Two cables run to the lifting carriage of a warehouse truck in a small energy chain, which hangs in a loop behind a steel wall. We need the piece that holds the chain's fixed end bracket to that wall.

Measured from the wall's rear face and from the height of the chain's top pin:

- The chain's centre line is 48 mm behind the wall.
- The bracket is 27 mm wide and stands 40 mm up from the pin. Its seat is upright and square to the wall.
- Its two M4 x 8 screws sit on the centre line, 9 and 25 mm up, and pass through a 2.5 mm floor.
- Chain and cables pull down with less than 20 N.
- The carriage passes 85 mm behind the wall, so keep within 80 mm.

The wall is 10 mm structural steel and is painted after welding. Quantity: 200 a year.

With 20 N to carry, the screws set the thickness and not the load. An M4 x 8 leaves 5.5 mm below the bracket's floor, so a 6 mm plate takes all of it in tapped holes and needs no nuts.

The tab is a flat laser-cut piece of S355, welded edge-on to the wall. It is 40 mm high, like the bracket, which also gives the weld its length. It runs 20 mm past the chain's centre line. The bracket needs 13.5 mm there, and the end stays 17 mm clear of the carriage. Both outer corners are rounded to 6 mm.

The part in CadQuery (millimetres):

```python
"""Wall tab. x runs away from the wall, from the chain's centre line 48 mm behind it; y runs up from the chain's top pin; the bracket sits on the face at z = 0."""

import cadquery as cq

MAST_Y = 470
TAB = (46, 50, 6)  # only the last is used here: the thickness
CARRIER_Y = 518
CARRIER_END_L = 40
CARRIER_SCREWS = ((0, 9), (0, 25))

reach = CARRIER_Y - MAST_Y

result = (
    cq.Workplane("XY")
    .box(reach + 20, CARRIER_END_L, TAB[2], centered=False)
    .translate((-reach, 0, -TAB[2]))
    .edges("|Z and >X")
    .fillet(6)
    .cut(cq.Workplane("XY").pushPoints(CARRIER_SCREWS).circle(4 / 2).extrude(-TAB[2]))
)
```
